The second stage of a vane vacuum pump needs a rotor that is driven from behind and drives an oil pump at its front end. Axial positions are in mm from the stage's rear wall, forward positive.

- Stage: from 0 to 12, with 0.03 end play at each side. The chamber's wall comes within 19.5 of the axis, and the gap there must be 0.04.
- Bearings: 12 mm holes in iron, from -16 to 0 and from 12 to 21.
- Drive: a slot 4 wide across the end of another shaft, from -11 to -6. Torque up to 0.5 N m at 2,850 rpm.
- Two opposed vanes, each 12.7 high and 4.95 thick, with one spring, 3 across, between them at 6.
- Oil pump: two opposed vanes, 3.95 thick, with a spring between them, from 21 to a flat cover at 26.
- Runs in oil, up to about 80 °C.
- 4,000 a year.

Drum and journals must share one axis to hold a 0.04 mm gap, so I make them in one piece. 42CrMo4 is turned, slotted, hardened and then ground. The drum finishes at 38.92 mm across and 11.94 mm long, the journals at 11.96 mm.

The two vane slots are 5 mm wide and stop 6.5 mm from the axis. They stay outside the journals and are open to a cutter. Where the wall is nearest, a vane's back is 19.5 - 12.7 = 6.8 mm from the axis, so it still clears the slot's floor. A 3.3 mm cross hole lets the spring push both vanes.

At the rear a tongue, 3.9 mm thick and 5 mm long, fits the drive slot with 0.1 mm play. In torsion it sees 500/(0.27 × 12 × 3.9²) = 10 MPa. Ahead of it, 5.5 mm of full journal remains in the bearing.

The front end has a slot 4 mm wide and 5 mm deep for the oil vanes, and stops 0.05 mm short of the cover.

The model, in CadQuery:

```python
"""Second rotor."""

import cadquery as cq


def pairs(*places):
    return [(side * x, y) for x, y in places for side in (-1, 1)]


ROTOR = 39
STAGE_1, STAGE_2 = 32, 12
CENTRE_T = 16
END_T = 14
JOURNAL, PLAY, END_PLAY = 12, 0.04, 0.03  # PLAY is also the sealing gap
SLOT = 5
SLOT_FLOOR = 6.5
SPRING_HOLE = 3.3
SPRINGS = (6,)
TONGUE, TONGUE_PLAY, TONGUE_L, SOCKET_END = 4, 0.1, 5, STAGE_1 + 10
TONGUE_ROOT = SOCKET_END + 0.5 - STAGE_1 - CENTRE_T
SHAFT_TIP = STAGE_2 + END_T - 0.05
RJ, RR = (JOURNAL - PLAY) / 2, ROTOR / 2 - PLAY
SECOND_ROTOR = [(RJ - 0.3, TONGUE_ROOT - TONGUE_L), (RJ, TONGUE_ROOT - TONGUE_L + 0.4), (RJ, END_PLAY), (RR, END_PLAY), (RR, STAGE_2 - END_PLAY), (RJ, STAGE_2 - END_PLAY),
                (RJ, SHAFT_TIP - 0.4), (RJ - 0.3, SHAFT_TIP)]
OIL_DEPTH = 5
OIL_SLOT = 4


def turned(profile):
    """A solid of revolution from (radius, z) points."""
    return (
        cq.Workplane("XZ")
        .polyline([(0, profile[0][1]), *profile, (0, profile[-1][1])])
        .close()
        .revolve(360, (0, 0), (0, 1))
    )


def rotor(profile, width):
    slots = (
        cq.Workplane("XY")
        .pushPoints(pairs((SLOT_FLOOR + ROTOR / 2, 0)))
        .rect(ROTOR, SLOT)
        .extrude(width)
    )
    spring_holes = (
        cq.Workplane("YZ")
        .pushPoints([(0, z) for z in SPRINGS])
        .circle(SPRING_HOLE / 2)
        .extrude(ROTOR / 2, both=True)
    )
    return turned(profile).cut(slots).cut(spring_holes)


tongue_sides = (
    cq.Workplane("XY", origin=(0, 0, TONGUE_ROOT))
    .pushPoints([(0, side * (TONGUE - TONGUE_PLAY + JOURNAL) / 2) for side in (-1, 1)])
    .rect(JOURNAL, JOURNAL)
    .extrude(-TONGUE_L)
)
oil_slot = (
    cq.Workplane("XY", origin=(0, 0, SHAFT_TIP))
    .rect(JOURNAL, OIL_SLOT)
    .extrude(-OIL_DEPTH)
)

result = rotor(SECOND_ROTOR, STAGE_2).cut(tongue_sides).cut(oil_slot)
```
